A line-following car needs its sensor board held upright in front, under the nose. Coordinates: ground below the middle of the axle, x sideways, y rearward, z up.

The board's back face is at y −40.4. It is 68 wide and 13.6 high, centred at z 13.3, with M3 holes at x ±30, z 15.9. Sockets fill its back from x −12 to 19 above z 8, and the lenses' soldered leads stand 0.8 out of it at z 10.9, out to x ±25. The car's floor plate has its underside at z 22, with holes for 2.9 mm screws at x ±26, y −21.5 and for a 1.9 mm screw at −18.7, −21.5. Wires drop through the plate between x 1.5 and 13.5.

The lenses hang to z 3.2, at about y −47. When the car stops hard it rolls forward about its axle, and its nose can land with the whole weight, 4 N. The lenses must never touch the mat, nor may anything scratch it. 10,000 a year.

The sockets and leads leave only the board's lower edge and ends free. A bar 2 mm thick runs behind the lower edge, up to z 7.2, and two ears rise behind the M3 holes, from x ±25.4 outward, 0.4 clear of the leads. Arms lead back to two uprights of 6.6 mm square that meet the floor plate. Polycarbonate is tough enough for a nose that lands on the ground, and one injection moulding makes it all.

Under each arm is a skid with a 7 mm radius, so it slides over the mat. It stands 1.5 mm off the ground at y −36. The car tips by 1.5 / 36, or 2.4°, before it lands, and the lenses still have 3.2 − 47 × 1.5 / 36 = 1.2 mm.

The uprights have 2.5 mm pilots from above and are cored from below to keep the walls even. Short wings stiffen them inward and stop at x ±16.7, clear of the wires; the one on the −x side ends in a small post for the third screw.

The model, in build123d:

```python
"""Sensor bracket."""

import math
from build123d import *

DRAFT = 0.6
SLOPE = math.tan(math.radians(DRAFT))
BELOW = (Align.CENTER, Align.CENTER, Align.MAX)
ABOVE = (Align.CENTER, Align.CENTER, Align.MIN)
SIDES = (1, -1)
LOWER_Z = 22
CASE_PILOT = 1.5
PCB_T = 1.6
SENSOR_W = 68
SENSOR_H = 13.6
SENSOR_FACE = -42
SENSOR_Z = 13.3
SENSOR_BACK = SENSOR_FACE + PCB_T
SENSOR_HOLES = [(s * 30, 2.6) for s in SIDES]
BRACKET_T, BRACKET_FOOT, BRACKET_BAR, BRACKET_ARM, UPRIGHT, UPRIGHT_AT, WING_X = 2, 3, 7.2, 12, 6.6, (26, -21.5), 16.7
WING_SCREW, WING_BOSS = (-18.7, -21.5), 4
SKID_Y, SKID_Z, SKID_R = -36, 1.5, 7  # a hard stop tips the car 2.4 degrees onto the skids, with the optics still 1.2 off the floor


def cored_hole(d, length):
    """A drafted hole that stands on z = 0, where it is d across, and narrows upward; downward if length is negative."""
    radii = (d / 2, d / 2 - abs(length) * SLOPE)
    return Cone(*radii[::1 if length > 0 else -1], abs(length), align=ABOVE if length > 0 else BELOW, mode=Mode.SUBTRACT)


BRACKET_PARTING = SENSOR_Z - SENSOR_H / 2
BRACKET_SCREWS = [(x, SENSOR_Z + y) for x, y in SENSOR_HOLES]


def bracket_wall(x, y, width, length, top, corner=0.0, foot=BRACKET_FOOT):
    """A member of the bracket, drafted both ways from the parting."""
    with BuildPart() as wall:
        for z in (top, foot):
            if z != BRACKET_PARTING:
                less = 2 * abs(z - BRACKET_PARTING) * SLOPE
                for level, shrink in ((BRACKET_PARTING, 0), (z, less)):
                    with BuildSketch(Plane.XY.offset(level)), Locations((x, y)):
                        RectangleRounded(width - shrink, length - shrink, corner) if corner else Rectangle(width - shrink, length - shrink)
                loft(ruled=True)
    return wall.part


def bracket_skid(x):
    """A rounded skid under an arm of the bracket."""
    with BuildPart() as skid:
        add(bracket_wall(x, SKID_Y, BRACKET_T, 2 * SKID_R, BRACKET_PARTING, foot=SKID_Z - 0.1))
        with Locations((x, SKID_Y, SKID_Z + SKID_R)):
            Cylinder(SKID_R, 2 * BRACKET_T, rotation=(0, 90, 0), mode=Mode.INTERSECT)
        split(bisect_by=Plane.XY.offset(BRACKET_FOOT), keep=Keep.BOTTOM)
    return skid.part


(post_x, post_y), plate_y = UPRIGHT_AT, SENSOR_BACK + BRACKET_T / 2
ear_in = post_x - 0.6
with BuildPart() as bracket:
    add(bracket_wall(0, plate_y, 2 * post_x + 3, BRACKET_T, BRACKET_BAR))
    for s in SIDES:
        add(bracket_wall(s * (ear_in + SENSOR_W / 2) / 2, plate_y, SENSOR_W / 2 - ear_in, BRACKET_T, SENSOR_Z + SENSOR_H / 2 - 0.2, foot=BRACKET_PARTING))
        add(bracket_wall(s * post_x, (plate_y + post_y) / 2, BRACKET_T, post_y - plate_y, BRACKET_ARM))
        add(bracket_skid(s * post_x))
        add(bracket_wall(s * post_x, post_y, UPRIGHT, UPRIGHT, LOWER_Z, 1.4))
        add(bracket_wall(s * (post_x + WING_X) / 2, post_y - 0.5, post_x - WING_X, BRACKET_T, LOWER_Z))
    add(bracket_wall(*WING_SCREW, WING_BOSS, WING_BOSS, LOWER_Z, 1.4))
    with Locations((*WING_SCREW, LOWER_Z)):
        cored_hole(CASE_PILOT, -6)
    with Locations(*[(s * post_x, post_y, LOWER_Z) for s in SIDES]):
        cored_hole(2.5, -7.5)
    with Locations(*[(s * post_x, post_y, BRACKET_FOOT) for s in SIDES]):
        Cone(1.8, 1.6, LOWER_Z - 9 - BRACKET_FOOT, align=ABOVE, mode=Mode.SUBTRACT)
    with Locations(*[(x, plate_y, z) for x, z in BRACKET_SCREWS]):
        Cylinder(1.6, 2 * BRACKET_T, rotation=(90, 0, 0), mode=Mode.SUBTRACT)

result = bracket.part
```
